A small 6 V toy motor drives a round rubber belt of 1.2 mm through this pulley, at up to 12,500 rpm and 3.6 mN m when stalled. The belt's other pulley carries the cord's middle at Ø22.5, and the speed must fall 3:1. Measured from the motor's face, the plain Ø2 shaft ends at 9 mm and the belt runs at 7.1 mm. A housing wall from 2 to 3.6 mm leaves a Ø6.2 hole round the shaft. Beyond it a cover leaves a radius of 5.1 mm free, and its floor lies at 9.8 mm. The pulley must never work loose on the shaft. The toy sells 60,000 a year, with one pulley in each.

For 3:1 the cord's middle has to run at Ø7.5. That leaves only 2 mm of material between groove and shaft, and the grip must last, so I choose brass turned from bar: a plastic bore this small would relax.

The bore is 1.98 mm for a press fit on the 2 mm shaft, with a 0.3 mm lead-in at the motor end. A Ø4.8 hub lengthens the bore to 5.8 mm overall and clears the wall's hole by 0.7 mm a side.

The groove is a 60° vee, in which the round cord wedges. At stall the belt pulls with 3.6/3.75, or about 1 N. The rim is Ø8.7 and 3.6 mm wide, which leaves at least 0.75 mm to the cover all round and 0.9 mm to its floor.

The model, in CadQuery:

```python
"""Motor pulley. z = 0 is the middle of the groove, 7.1 from the motor's face, and +z points away from the motor."""

import math
import cadquery as cq

LEAD_IN = 0.3  # the chamfer at a bore's mouth
MOTOR_BORE, PULLEY_HUB = 1.98, (4.8, 4)  # the small pulley: reamed for a press fit on the 2 mm shaft; its hub, and how far that reaches from the groove
BELT = 1.2
PULLEYS = (7.5, 22.5)
PULLEY_W = 3.6


def pulley_rim(d):
    """A rim with a vee of 60 degrees in which the cord's middle lies at diameter d, as points from its lower face to its upper one."""
    r, slope = d / 2, math.tan(math.radians(30))
    floor, top = r - 0.75, r + 0.6
    wide = lambda at: (at - r + BELT) * slope
    return [(top, -PULLEY_W / 2), (top, -wide(top)), (floor, -wide(floor)), (floor, wide(floor)), (top, wide(top)), (top, PULLEY_W / 2)]


r, hub, end = MOTOR_BORE / 2, PULLEY_HUB[0] / 2, -PULLEY_HUB[1]
pulley = (
    cq.Workplane("XZ")
    .polyline([(r, end + LEAD_IN), (r + LEAD_IN, end), (hub, end), (hub, -PULLEY_W / 2), *pulley_rim(PULLEYS[0]), (r, PULLEY_W / 2)])
    .close()
    .revolve(360, (0, 0, 0), (0, 1, 0))
)

result = pulley
```
